A hydraulic cylinder closes each feed roller arm of a harvester head. This pin joins the cylinder's rod eye to the arm.
- Datum: the arm's outer face, depths inward.
- Outer plate 0 to 9.5 mm; rod eye 10 to 54 mm; inner plate 54.5 to 64.1 mm. All bores are 25 mm, and the eye brings its own bush and grease.
- A collar on the outer face, 7.9 mm high, has an opening 39 mm across with flats 26.6 mm apart.
- A 38 mm cap with an M10 countersunk screw closes the inner end.
- Pull: 29 kN at the relief pressure, with the eye rocking through 60°.
- Push: 45 kN at the same pressure, when a tree shoves an open arm inward.
- It must come out with a puller, M8 × 1.
- 120 a year.

Bending decides the material. With 29 kN spread over the 44 mm eye and supports 54.5 mm apart, the middle carries about 235 Nm. On a 24.9 mm shank that is 155 MPa, repeated at every grip. The rarer push of 45 kN brings about 365 Nm and 241 MPa, a third of the 750 MPa at which quenched and tempered 42CrMo4 of this size yields. I turn the pin from 42CrMo4 and harden it, so the rocking bush does not score it.

The shank is 64.6 mm long and leaves 0.5 mm of float under the cap, so tightening the screw does not clamp the plates. An undercut beneath the head lets the head sit flat on the plate.

The head is 38 mm across and 8 mm high, with flats at 26 mm that stop it in the collar. It carries the puller's thread. The M10 thread at the other end is 18 mm deep, and its drilling stops about 8 mm short of mid-span, where the bending is greatest.

CAD program (CadQuery, mm):

```python
"""Arm rod pin."""

import math
import cadquery as cq

T10 = 9.53
LEAD = 0.8
PLAY = 0.1
PITCH = {3: 0.5, 4: 0.7, 5: 0.8, 6: 1, 8: 1.25, 10: 1.5, 12: 1.75, 16: 2, 20: 2.5, 24: 3}
SMALL = (25, 38, 26, 56, 38)
HEAD_HIGH = 8
ARM_HALF = 98
ARM_END = 143


def tap_drill(d, pitch):
    return round(d - pitch, 1) if d - pitch <= 13 else round(2 * (d - pitch)) / 2


def tapped(d, deep, pitch=None, mouth=0, tip=140):
    """A blind thread, going down from the origin, drilled three pitches deeper."""
    pitch = pitch or PITCH[d]
    core, floor = tap_drill(d, pitch) / 2, deep + 3 * pitch
    start = [(mouth / 2, 0), (d / 2, (d - mouth) / 2 * math.sqrt(3))] if mouth else [(d / 2, 0)]
    return (
        cq.Workplane("XZ")
        .polyline([(0, 0), *start, (d / 2, -deep), (core, -deep), (core, -floor), (0, -floor - core / math.tan(math.radians(tip / 2)))])
        .close()
        .revolve(360, (0, 0, 0), (0, 1, 0))
    )


UNDERCUT = (0.6, 0.3, 2.5)  # DIN 509 E: radius, depth, width


def pin(size, long):
    """A hardened pin. Its head has two flats and a thread for a puller; its far end is tapped."""
    r, head = (size[0] - PLAY) / 2, size[1] / 2
    corner, deep, wide = UNDERCUT
    neck = r - deep
    bend = corner * (1 - math.sqrt(0.5))
    body = (
        cq.Workplane("XZ")
        .moveTo(0, -long)
        .lineTo(r - 1, -long)
        .lineTo(r, 1 - long)
        .lineTo(r, -wide)
        .lineTo(neck, deep / math.tan(math.radians(15)) - wide)
        .lineTo(neck, -corner)
        .threePointArc((neck + bend, -bend), (neck + corner, 0))
        .lineTo(head, 0)
        .lineTo(head, HEAD_HIGH - LEAD)
        .lineTo(head - LEAD, HEAD_HIGH)
        .lineTo(0, HEAD_HIGH)
        .close()
        .revolve(360, (0, 0, 0), (0, 1, 0))
    )
    flat = head + 1 - size[2] / 2
    flats = (
        cq.Workplane("XY")
        .pushPoints([(s * (size[2] + flat) / 2, 0) for s in (-1, 1)])
        .rect(flat, 2 * head)
        .extrude(HEAD_HIGH)
    )
    end_thread = tapped(10, 18, mouth=12).rotate((0, 0, 0), (1, 0, 0), 180).translate((0, 0, -long))
    puller_thread = tapped(8, 8, 1).translate((0, 0, HEAD_HIGH))
    return body.cut(flats).cut(end_thread).cut(puller_thread)


END_PLAY = 0.5  # a pin's float in a fork
PIN_LONG = ARM_END + T10 - (ARM_HALF - T10) + END_PLAY

result = pin(SMALL, PIN_LONG)
```
